Closing this handle plugs a server drive tray into its socket; opening it unplugs the tray.

Datum: a vertical 3 mm pivot pin; x right, y back (mm). Angles are from closed.
- Bay wall: x -7.5, front edge y -4. A window in it starts at y -1 and is 5 long.
- Draw the tray in 4 and push it out 4, against 60 N, with 25 N at the hand including 13 N for the latch.
- Swing: 55°. Handle room: to x 80, in a slot 7.5 high that is 1.1 shallower round the pivot.
- Latch hook: starts at x 76.1; its holding face is at y -5.1, raked 12°.
- House a spring round the pin, 4.7 across and 2.95 high, with one leg bearing on the lever.
- House a turn lock at x 72.5, along y: head 4.6, shank 2.6, blade 4.3 × 1.2, O-ring 4.5 across. It turns 90° between stops.
- V-0; 100,000 a year.

With 13 N reserved for the latch, the hand has 12 N for a 60 N socket, so the ratio must exceed 5. The nose reaches 8.8 from the pivot and the handle 79.8, which gives 9 and needs 7 N.

The nose enters the bay's window and bears on its front edge. A heel beside it pushes on the wall's edge when the handle opens. These small features carry the load, so I mould the lever in PBT-GF30 V0.

The body is 6.6 high. It is cored from below to a 1.6 roof, with four 1.2 ribs across the core. The hub's underside is raised by 0.9 over the shallower slot. A nest 3.1 high shuts the spring in and leaves 1.3 of bearing above and below it.

Near the tip, a tooth overlaps the hook by 1.7. A stepped bore takes the lock and its O-ring, and a quarter-circle pocket stops its lug. Chamfers behind the lock lift a drooping handle into the slot.

The part in CadQuery (millimetres):

```python
"""Lever. Its pivot pin stands at x -47.5, y -16; x runs right, y back and z up."""

import cadquery as cq
from math import copysign, cos, radians, tan

DRAFT, DEEP_DRAFT, WALL = 1, 0.6, 1.6
FRONT_Y = -31
LEVER_X = -47.5
LEVER_Y = -16
LEVER_ZS = (3.8, 10.4)
MID_Z = sum(LEVER_ZS) / 2
PIVOT_HOLE = 3.2
HUB_R = 4.6
HUB_Z = 4.7
HUB_X = -40.2
NOSE_X, NOSE_YS = -56.3, (-17, -12.8)
LEVER_HEEL = [(-52.4, NOSE_YS[0], 0.8), (-51.2, -20, 1), (-53.5, -22.9, 0.8), (-51.3, -24, 2)]
TIP_X, TIP_YS, NOTCH_X, TOOTH_X, LOCK_SEAT_Y = 32.3, (-28, -25.4), 28.1, 30.3, -18.5
CLOSED_STOP, LATCH_Y, LATCH_RAKE, LEAD_IN = (16, -22.4), -21, 12, (1.6, 1)


def latch_face(x, back=0):
    """Tooth and hook meet on a face whose normal runs through the hook's own pivot, so that a pull on the lever does not open it."""
    return x, LATCH_Y - (x - NOTCH_X) * tan(radians(LATCH_RAKE)) + back


LEVER = [(NOSE_X, NOSE_YS[0], 0.6), *LEVER_HEEL, (-45, -23.5, 1), (-45, -27.8, 0.5), (-39, -30.3, 30), (-12, -31.6, 200),
         (21, TIP_YS[0], 60), (TIP_X, TIP_YS[0]), (TIP_X, TIP_YS[1]), (NOTCH_X, TIP_YS[1]), latch_face(NOTCH_X), latch_face(TOOTH_X), latch_face(TOOTH_X, 0.8),
         (NOTCH_X, LOCK_SEAT_Y), (21.3, LOCK_SEAT_Y, 1), (20, CLOSED_STOP[1], 1), (12, CLOSED_STOP[1], 20), (-12, -24.8, 100), (-30, -23.5, 8),
         (-45.5, LEVER_Y + HUB_R, 3), (-49.5, LEVER_Y + HUB_R, 2), (-51.3, NOSE_YS[1], 1), (NOSE_X, NOSE_YS[1], 1.5)]
LEVER_CORE = [(-43.4, -21.5), (-43.4, -26.7), (-38.6, -28.7), (-12, -30, 100), (19.5, -26.5), (19.5, -24), (12, -24), (-12, -26.4, 100), (-30.7, -25.1, 6), (-35.2, -21.5)]
LEVER_RIB_XS, FIELD_XS, FIELD_DEPTH = (-26, -14, -2, 9), (-41, -12.5), 0.15
NEST_R, NEST_ZS = 2.8, (6, 9.1)
LOCK_X = 25
LOCK_HEAD = (4.6, 1.8)
LOCK_D = 2.6
LOCK_BLADE = (4.3, 1.2, 2.4)
O_RING_ROOM = (4.2, 1.3)
O_RING_Y = TIP_YS[0] + LOCK_HEAD[1] + 0.2
LUG_Y = O_RING_Y + O_RING_ROOM[1]
LOCK_LUG = (1.8, 1.8, 2.5)


def outline(plane, corners, inset=0):
    """A closed wire through the corners, rounded where they have a radius, and moved inwards by the inset."""
    points = [cq.Vector(*c[:2]) for c in corners]
    following = points[1:] + points[:1]
    side = copysign(1, sum(a.cross(b).z for a, b in zip(points, following)))
    path = plane
    for i, (point, after_point, corner) in enumerate(zip(points, following, corners)):
        before = (point - points[i - 1]).normalized()
        after = (after_point - point).normalized()
        inward = cq.Vector(0, 0, side).cross(before + after)
        vertex = point + inward * (inset / (1 + before.dot(after)))
        radius = 0
        if len(corner) > 2:
            radius = corner[2] - copysign(inset, inset * side * before.cross(after).z)
        half_turn = before.getAngle(after) / 2
        start = vertex - before * (radius * tan(half_turn))
        path = path.lineTo(start.x, start.y) if i else path.moveTo(start.x, start.y)
        if radius:
            middle = vertex + (after - before).normalized() * (radius * (1 / cos(half_turn) - 1))
            end = vertex + after * (radius * tan(half_turn))
            path = path.threePointArc((middle.x, middle.y), (end.x, end.y))
    return path.close()


def box_corners(u0, u1, v0, v1):
    return [(u0, v0), (u1, v0), (u1, v1), (u0, v1)]


def prism(corners, plane, amount, taper=0):
    """The outline extruded from the plane; a taper narrows it on the way."""
    base = outline(plane, corners)
    if not taper:
        return base.extrude(amount)
    inset = abs(amount) * tan(radians(taper))
    return outline(plane.workplane(offset=amount), corners, inset).loft(ruled=True)


def across(x):
    return cq.Workplane("YZ", origin=(x, 0, 0))


def facing(y):
    return cq.Workplane("XZ", origin=(0, y, 0))


def level(z):
    return cq.Workplane("XY", origin=(0, 0, z))


def bore(plane, spot, d, depth):
    return plane.moveTo(*spot).circle(d / 2).extrude(depth)


def lock_bore():
    """Steps for the lock's head and its O-ring, a quarter circle whose walls stop its lug, and a keyhole that passes its blade."""
    half, lug = [size / 2 + 0.15 for size in LOCK_BLADE[:2]], LOCK_LUG[1] / 2
    hole = bore(facing(FRONT_Y), (LOCK_X, MID_Z), O_RING_ROOM[0], FRONT_Y - LUG_Y - LOCK_LUG[2] - 0.4)
    hole = hole.intersect(prism(box_corners(LOCK_X - lug, TIP_X, 0, MID_Z + lug), facing(FRONT_Y), FRONT_Y))
    for d, y in ((LOCK_HEAD[0] + 0.3, O_RING_Y), (O_RING_ROOM[0], LUG_Y), (LOCK_D + 0.2, LOCK_SEAT_Y + 0.5)):
        hole = hole.union(bore(facing(FRONT_Y), (LOCK_X, MID_Z), d, FRONT_Y - y))
    keyhole = box_corners(LOCK_X - half[0], LOCK_X + half[0], MID_Z - half[1], MID_Z + half[1])
    return hole.union(prism(keyhole, facing(LOCK_SEAT_Y + 0.5), LOCK_SEAT_Y + 0.5 - O_RING_Y, -DEEP_DRAFT))


def spring_nest():
    """A slot through the hub, open to the rear: it shuts the spring in, and leaves the bore a land above and a land below."""
    x, y = LEVER_X - NEST_R, LEVER_Y - NEST_R
    nest = prism(box_corners(x, -30, *NEST_ZS), facing(y), y, -DEEP_DRAFT)
    return nest.intersect(prism([(x, y, NEST_R - 0.4), (-25, y), (-25, 0), (x - 1, 0)], level(0), 12))


def under_hub():
    """The hub is raised where the slot is shallower, round the pivot."""
    return prism(box_corners(-60, HUB_X, -24.5, 0), level(0), HUB_Z, DRAFT)


def lead_in(z, way):
    """A chamfer behind the lock, which lifts a drooping lever over the slot's lip; way is 1 at the lower edge and -1 at the upper."""
    return prism([(LOCK_SEAT_Y - LEAD_IN[0], z), (LOCK_SEAT_Y, z), (LOCK_SEAT_Y, z + way * LEAD_IN[1])], across(CLOSED_STOP[0]), TIP_X - CLOSED_STOP[0])


low, high = LEVER_ZS
body = prism(LEVER, level(low), high - low, DEEP_DRAFT)

# A shallow field for the bay's label
field = prism(box_corners(*FIELD_XS, -35, -28), level(low), high - low, -DRAFT)
lever = body.cut(field.cut(body.translate((0, FIELD_DEPTH, 0))))

# Cored from below, between ribs
pockets = prism(LEVER_CORE, level(low), high - low - WALL, DRAFT)
for x in LEVER_RIB_XS:
    pockets = pockets.cut(prism(box_corners(x - 0.6, x + 0.6, FRONT_Y - 15, FRONT_Y + 15), level(low), high - low - WALL, -DRAFT))
lever = lever.cut(pockets)

for hollow in (under_hub(), spring_nest(), lead_in(low, 1), lead_in(high, -1), lock_bore()):
    lever = lever.cut(hollow)
lever = lever.cut(bore(level(low), (LEVER_X, LEVER_Y), PIVOT_HOLE, high - low))

# Round tip
tip = prism(box_corners(TIP_X - (high - low) / 2, TIP_X + 1, 0, 12), facing(TIP_YS[1] + 1), 5)
tip = tip.cut(bore(facing(TIP_YS[1] + 1), (TIP_X - (high - low) / 2 - 0.1, MID_Z), high - low, 5))
lever = lever.cut(tip)

result = lever
```
